I need a shaft for the direct-drive lift motor of a spraying drone, four per aircraft and 800 a year. Heights count from the underside of the motor's base.

Two ball bearings carry it, with 15 mm bores and inner rings 17.9 mm across, at 5 to 10 mm and 28 to 33 mm, with a spacer between the rings. A washer under the lower ring is pulled up by an M5 screw in the shaft's end, and takes the thrust.

The rotor's aluminium bell rests on the shaft at 43 mm. It is 5 mm thick there, and the propeller's 10 mm hub lies on it. Both have 10 mm bores. On a 20 mm circle, four M3 screws hold the propeller and four more, midway between them, hold the bell. The propeller screws' tips reach down to 36 mm.

Thrust peaks at 125 N and torque at 4.5 N m; speed stays below 5,400 rpm. Rain and spray mist get in.

Bell and propeller both screw to one flange, so the motor's torque goes straight from one to the other and never twists the journal. That leaves the shaft to locate, and to carry 125 N of thrust through its end screw. Free-machining 303 stainless is strong enough for that and stands the wet. It is turned from one bar, so journal, flange and pilot run true.

The flange is 28 mm across and 6 mm thick, which gives eight M3 threads two diameters of length. Under it a 16 mm neck, from 34.5 to 37 mm, clears the taps and the propeller screws' tips. The shoulder on the upper bearing is 17.6 mm, just inside the inner ring, so it can't rub on the shield.

The journal ends at 5.8 mm, 0.8 mm short of the lower ring's face, so the washer always clamps the rings and not the shaft. A 9.96 mm pilot centres bell and propeller. The bore runs right through at the M5 tapping size, which saves weight.

The part in build123d (millimetres):

```python
"""Motor shaft."""

import math
from build123d import *

PROP_CIRCLE = 20
BEARING_Z, BEARING = (5, 28), (15, 24, 5)  # 6802
LOW = (Align.CENTER, Align.CENTER, Align.MIN)


def polar(radius, angle):
    return radius * math.cos(math.radians(angle)), radius * math.sin(math.radians(angle))


def bolt_circle(diameter, count, start=0):
    return [polar(diameter / 2, start + 360 * k / count) for k in range(count)]


def holes(d, points, z0, z1):
    with Locations(*[(x, y, z0) for x, y in points]):
        Cylinder(d / 2, z1 - z0, align=LOW, mode=Mode.SUBTRACT)


def shape(points, radius=0):
    """A polygon, with its corners rounded if a radius is given."""
    area = sum(a[0] * b[1] - a[1] * b[0] for a, b in zip(points, [*points[1:], points[0]]))
    with BuildSketch() as sketch:
        Polygon(*(points if area > 0 else points[::-1]), align=None)
        if radius:
            fillet(sketch.vertices(), radius)
    return sketch.sketch


def half_section(outside, inside=None):
    """The section of a round piece from its (radius, z) outlines, both listed upward."""
    inside = inside or [(0, outside[0][1]), (0, outside[-1][1])]
    return Plane.XZ * shape(list(dict.fromkeys([*outside, *inside[::-1]])))


SHAFT_END = BEARING_Z[0] + 0.8  # short of the ring's face, so that the end washer clamps the rings at any tolerance
BELL_FLOOR = 43
PILOT_D = 10
SHOULDER_D, SHAFT_FLANGE = 17.6, 28
SHAFT_NECK, SHAFT_NECK_Z = 16, (34.5, 37)  # under the flange, it clears the tap and the tips of the propeller screws
SHAFT_OUTSIDE = [(7.1, SHAFT_END), (BEARING[0] / 2, SHAFT_END + 0.4), (BEARING[0] / 2, BEARING_Z[1] + BEARING[2]), (SHOULDER_D / 2, BEARING_Z[1] + BEARING[2]),
                 (SHOULDER_D / 2, SHAFT_NECK_Z[0]), *[(SHAFT_NECK / 2, z) for z in SHAFT_NECK_Z], (SHAFT_FLANGE / 2, SHAFT_NECK_Z[1]),
                 (SHAFT_FLANGE / 2, BELL_FLOOR), (PILOT_D / 2 - 0.02, BELL_FLOOR), (PILOT_D / 2 - 0.02, 54.5), (PILOT_D / 2 - 0.5, 55)]
SHAFT_INSIDE = [(2.5, SHAFT_END), (2.5, 17), (2.1, 17), (2.1, 55)]
PROP_SCREWS, BELL_SCREWS = bolt_circle(PROP_CIRCLE, 4, 45), bolt_circle(PROP_CIRCLE, 4)  # the bell's own screws lie flush under the propeller

with BuildPart() as piece:
    revolve(half_section(SHAFT_OUTSIDE, SHAFT_INSIDE), Axis.Z)
    holes(3, PROP_SCREWS + BELL_SCREWS, 37, BELL_FLOOR)

result = piece.part
```
